The lid of a quadcopter's slide-on battery is also what hangs the battery from the craft; 300,000 a year. Datum: lid centre at ground level, z up, front toward −y, millimetres. The battery tray below has an opening 21.8 × 28.4, its rim at z 11.4 and small rests in the corners at z 9.2; the lid is cemented in. Padding over the cell reaches z 9.6. Above is the craft's floor, z 11.5 to 12.5. It has two slots from the rear, 1.4 wide at x ±10, closed at y −12, with 1.5 of headroom over the floor. Their inner edges can carry load; at the rear they open inward to 2.5 wide for entry. The battery slides forward until it stops. A sprung nose in the floor, 4 wide and 1.6 in radius, dips to z 10.7 at y −0.1 to hold it. A socket, 5.6 × 4.2, stands up through the lid at y 12. The pull is 20 N down. Moulds should need no slides.

All the pull goes through this piece, so lid and lugs are one ABS moulding. The plate is 1.2 mm thick, with a skirt 1 mm deep under each row of lugs, which also rests on the tray's corners.

Four lugs rise through the slots, each with a 1.2 mm leg and a toe 1.1 mm inward over the floor's edge. The rear pair is nearer the lid's centre, so of a 20 N pull there it takes 20 N × 8.25/(8.25 + 3.2) = 14.4 N. A rear lug, 4.4 mm long, then sees 7.2 N × 1.2 mm/(4.4 × 1.2²/6) = 8.2 MPa in bending, well below the 40 MPa or so at which ABS yields. The front pair is 7.5 mm long, since it guides the battery alone for the first half of its way, and it meets the slots' ends as the stop. Ramps under the toes lift a sagging battery onto the floor.

Windows under the toes let the mould form them without slides. If a window ended flush with its toe's rear, the mould's halves would rub there along an upright face. So each window runs on 0.1 mm rearward, which leans that face by 4.8° over its 1.2 mm height. A notch holds the socket, and a window 4.4 mm wide takes the sprung nose.

CAD program (build123d, mm):

```python
"""Battery lid."""

from math import acos, sin
from build123d import *

WALL = 1.0
STOUT_WALL = 1.1  # of the battery tray, which takes the knocks
FINE_DRAFT = 0.5
SHUT_OFF = 3  # lean of the skirts' inner flanks, in degrees
PLAY = 0.1  # on each side of a moulded running or glued fit
LEAD_IN = 0.3
WAIST_Y = 14.3
BELLY_Z = 11.5
FLOOR_Z = BELLY_Z + WALL
CASE_W = 24
CASE_L = 30.6
CASE_Z1 = BELLY_Z - PLAY
CASE_Y = CASE_L / 2 - WAIST_Y  # the lid's centre, measured from the craft's middle, as are the lugs, catch and socket below
CASE_INSIDE_CORNER = 0.7
LID_T = 1.2
LID_SKIRT = 1
LID_Z = CASE_Z1 - LID_T
SKIRT_Z = LID_Z - LID_SKIRT
LUG_X, LUG_W = 10, 1.2
LUGS = [(-11, 7.5), (2, 4.4)]  # front end and length; the front pair guides the battery alone for the first half of its way
LUG_TOE = 1.1  # reaches inward over the belly
LUG_Z, LUG_T = FLOOR_Z + PLAY, 1.2
RAMP_L, RAMP_H = 1.2, 0.55  # under each toe, and on the floor's edge that it meets
CATCH_ROOT_Y = -7.3
CATCH_L = 9.8
CATCH_R, CATCH_DEEP, CATCH_NOSE_W = 1.6, 0.7, 4
CATCH_Y = CATCH_ROOT_Y + CATCH_L - CATCH_R
SOCKET_L = 4.2
SOCKET_W = 5.6
SOCKET_Y = CASE_Y + CASE_L / 2 - STOUT_WALL - PLAY - SOCKET_L / 2  # the case's rear wall backs it
ON_BASE = (Align.CENTER, Align.CENTER, Align.MIN)
TALL = 40  # for cuts that run right through


def level(z):
    return Plane.XY.offset(z)


def case_plan(z, inset, corner):
    with BuildSketch(level(z)) as plan:
        RectangleRounded(CASE_W - 2 * inset, CASE_L - 2 * inset, corner)
    return plan.sketch


def lug_windows(height):
    """Under the lugs' toes, for the steel that forms them. Each runs on past its toe's tip and rear, so that the mould's halves meet there on leaning faces."""
    with BuildPart() as windows:
        for y, length in LUGS:
            with Locations((0, y - CASE_Y + (length + PLAY) / 2, LID_Z)), GridLocations(2 * LUG_X - LUG_W - LUG_TOE - PLAY, 0, 2, 1):
                Box(LUG_TOE + PLAY, length + PLAY, height, align=ON_BASE)
    return windows.part


def lug_pair(length):
    """From y = 0 rearward: a leg with a pointed front, and a toe that is ramped below and above."""
    inner, top = LUG_X - LUG_W / 2, LUG_Z + LUG_T
    with BuildPart() as lugs:
        with Locations((LUG_X, 0, CASE_Z1)):
            Box(LUG_W, length, top - CASE_Z1, align=(Align.CENTER, Align.MIN, Align.MIN))
        chamfer(lugs.edges().filter_by(Axis.Z).group_by(Axis.Y)[0], LEAD_IN)
        with BuildSketch(Plane.YZ.offset(inner - LUG_TOE)):
            Polygon((LEAD_IN, LUG_Z + RAMP_H), (LEAD_IN + RAMP_L, LUG_Z), (length, LUG_Z), (length, top), (LEAD_IN, top), align=None)
        extrude(amount=LUG_TOE)
        split(bisect_by=Plane(origin=(0, 0, top - LEAD_IN), z_dir=(0, -LEAD_IN, RAMP_L)), keep=Keep.BOTTOM)
        mirror(about=Plane.YZ)
    return lugs.part


def lid_channel():
    """Under the lid, between its two skirts."""
    with BuildPart() as channel:
        with BuildSketch(level(LID_Z)):
            Rectangle(2 * LUG_X - LUG_W, 2 * TALL)
        extrude(amount=-LID_SKIRT, taper=-SHUT_OFF)
    return channel.part


with BuildPart() as lid:
    extrude(case_plan(SKIRT_Z, STOUT_WALL + PLAY, CASE_INSIDE_CORNER - PLAY), amount=CASE_Z1 - SKIRT_Z, taper=FINE_DRAFT)
    add(lid_channel(), mode=Mode.SUBTRACT)
    add(lug_windows(LID_T), mode=Mode.SUBTRACT)
    for y, length in LUGS:
        with Locations((0, y - CASE_Y, 0)):
            add(lug_pair(length))
    # the notch that holds the socket, and the window that the catch drops into
    with BuildSketch(level(CASE_Z1)):
        with Locations((0, SOCKET_Y - CASE_Y + WALL / 2)):
            Rectangle(SOCKET_W + 2 * PLAY, SOCKET_L + WALL + 2 * PLAY)
        with Locations((0, CATCH_Y - CASE_Y)):
            Rectangle(CATCH_NOSE_W + 4 * PLAY, 2 * CATCH_R * sin(acos(1 - CATCH_DEEP / CATCH_R)) + 2 * PLAY)
    extrude(amount=-LID_T, mode=Mode.SUBTRACT)

result = lid.part
```
